Needed: a hollow stand that carries a servo motor's power socket above its housing and hides the joints of the leads.
- Below: a flat housing top with M3 threads, 6.5 mm deep, on 56 mm across the motor by 39 mm along it. From their middle, the lead slot (22 x 9 mm) lies 16 mm rearward, and an earth screw 8 mm rearward and 14.5 mm aside, standing 4.6 mm high.
- Above: a socket with a 36 mm square flange, M3 screws on a 29 mm square, a neck of 24.6 mm, and solder contacts reaching 14 mm below the flange. Its sealing ring is 32 x 26 x 1 mm.
- Seal to the housing: 1 mm NBR sheet. Both seals are squeezed by 20%.
- Four leads bend inside, one with a long loop.
- It bears the plug and hanging cable, up to 0.5 kg.
- Earth: housing, stand and socket are painted metal round live leads. Serrated washers, 6 mm across, under the housing screws and three of the socket screws cut the paint and bond them; these screws go in dry, without threadlocker.
- IP65; 20,000 a year.

The leads set the height. At 21 mm, on a gasket squeezed to 0.8 mm, the contacts end 7.8 mm above the housing, so the leads can turn under them and the earth screw stays clear.

I die-cast it in A380 as a square frustum, 49 mm wide at the foot and 42 mm at the top, so the slope serves as draft. The walls are a little over 3 mm. A base of 63 x 50 x 4 mm brings the housing screws outside the frustum, where a driver reaches them from above. Their serrated washers clear the frustum by 0.5 mm, and earth the stand through the screws.

Feet 0.8 mm high round these screws stop the gasket's squeeze, and a recess 0.8 mm deep in the roof does the same for the socket's ring. The socket screws go into four corner ribs, with holes 8 mm deep in 10.5 mm of metal, so they stay blind. Only those threads need machining after casting.

The part in build123d (millimetres):

```python
"""Pedestal. x runs across the motor; z = 0 is the underside of the base, 0.8 above the housing."""

import math
from build123d import *

CLEAR = {3: 3.4, 4: 4.5, 5: 5.5}
PITCH = {3: 0.5, 4: 0.7, 5: 0.8, 6: 1.0}
GASKET_GAP = 0.8
POWER_RING = (26, 32, 34)
SOCKET_THREAD, SOCKET_DRILL, SOCKET_BOSS = 6.5, 8, 10.5  # blind holes of the socket screws
PEDESTAL_H = 21
PEDESTAL_WALL = 3
PEDESTAL_ROOF = 3.5
PEDESTAL_BASE, PEDESTAL_FOOT, PEDESTAL_TOP = (63, 50, 4), 49, 42  # the square frustum stands on the base
PEDESTAL_SCREWS = (56, 39)
PEDESTAL_MOUTH = 43.5
PEDESTAL_STOP_D = 6  # feet that set the gasket's squeeze
POWER_HOLE = 25
POWER_PITCH = 29


def corners(dx, dy, at=(0, 0)):
    return [(at[0] + i * dx / 2, at[1] + j * dy / 2) for i, j in ((1, 1), (-1, 1), (-1, -1), (1, -1))]


def slope(degrees):
    return math.tan(math.radians(degrees))


def rod(d, start, end, d_end=None):
    """A cylinder, or with d_end a cone, from one point to another."""
    way = Vector(end) - Vector(start)
    plane = Plane(start, z_dir=way)
    return Solid.make_cylinder(d / 2, way.length, plane) if d_end is None else Solid.make_cone(d / 2, d_end / 2, way.length, plane)


def pins(places, d, z0, z1, draft=0):
    """Bosses or holes along z, d across at z0 and narrowing toward z1."""
    return [rod(d, (*p, z0), (*p, z1), d - 2 * abs(z1 - z0) * slope(draft) if draft else None) for p in places]


def wedge(a, b):
    """A solid with flat faces between two outlines of as many corners."""
    sides = [[a[k - 1], a[k], b[k], b[k - 1]] for k in range(len(a))]
    return Solid(Shell([Face(Wire.make_polygon(points)) for points in (a, b, *sides)])).fix()


def across_z(z, dx, dy):
    return [(x, y, z) for x, y in corners(dx, dy)]


def blind(places, d, z, depth, drilled, way=1):
    """Tapped blind holes along z: the thread at its major diameter, then the tap drill."""
    return pins(places, d, z, z + way * depth) + pins(places, d - PITCH[d], z, z + way * drilled)


PEDESTAL_HOLES = corners(*PEDESTAL_SCREWS)
POWER_HOLES = corners(POWER_PITCH, POWER_PITCH)


def pedestal_room():
    top = PEDESTAL_TOP - 2 * PEDESTAL_WALL + 1
    with BuildPart() as room:
        add(wedge(across_z(0, PEDESTAL_MOUTH, PEDESTAL_MOUTH), across_z(PEDESTAL_H - PEDESTAL_ROOF, top, top)))
        fillet(room.edges().filter_by(lambda e: e.center().Z > 1), 1.2)
        with BuildSketch(Plane.XY.offset(PEDESTAL_H)):  # corner ribs that take the socket's screws
            for x, y in POWER_HOLES:
                SlotCenterPoint((1.3 * x, 1.3 * y), (x, y), 6.4)
        extrude(amount=-SOCKET_BOSS, taper=2, mode=Mode.SUBTRACT)
    return room.part


def pedestal_casting():
    w, l, t = PEDESTAL_BASE
    with BuildPart() as pedestal:
        add(wedge(across_z(t, PEDESTAL_FOOT, PEDESTAL_FOOT), across_z(PEDESTAL_H, PEDESTAL_TOP, PEDESTAL_TOP)))
        fillet(pedestal.edges().filter_by(lambda e: t + 1 < e.center().Z < PEDESTAL_H - 1), 1.5)
        with BuildSketch():
            RectangleRounded(w, l, 2)
        extrude(amount=t, taper=2.5)
        add(pedestal_room(), mode=Mode.SUBTRACT)
        add(pins([(0, 0)], POWER_HOLE + 0.8, PEDESTAL_H, PEDESTAL_H - PEDESTAL_ROOF, 4.5), mode=Mode.SUBTRACT)
        add(pins([(0, 0)], POWER_RING[2], PEDESTAL_H, PEDESTAL_H - GASKET_GAP, 8), mode=Mode.SUBTRACT)
        add(pins(PEDESTAL_HOLES, PEDESTAL_STOP_D, 0, -GASKET_GAP, 5))
        add(pins(PEDESTAL_HOLES, CLEAR[3], 0, t, -3) + pins(PEDESTAL_HOLES, CLEAR[3], 0, -GASKET_GAP, -5), mode=Mode.SUBTRACT)
    return pedestal.part


with BuildPart() as pedestal:
    add(pedestal_casting())
    add(blind(POWER_HOLES, 3, PEDESTAL_H, SOCKET_THREAD, SOCKET_DRILL, -1), mode=Mode.SUBTRACT)

result = pedestal.part
```
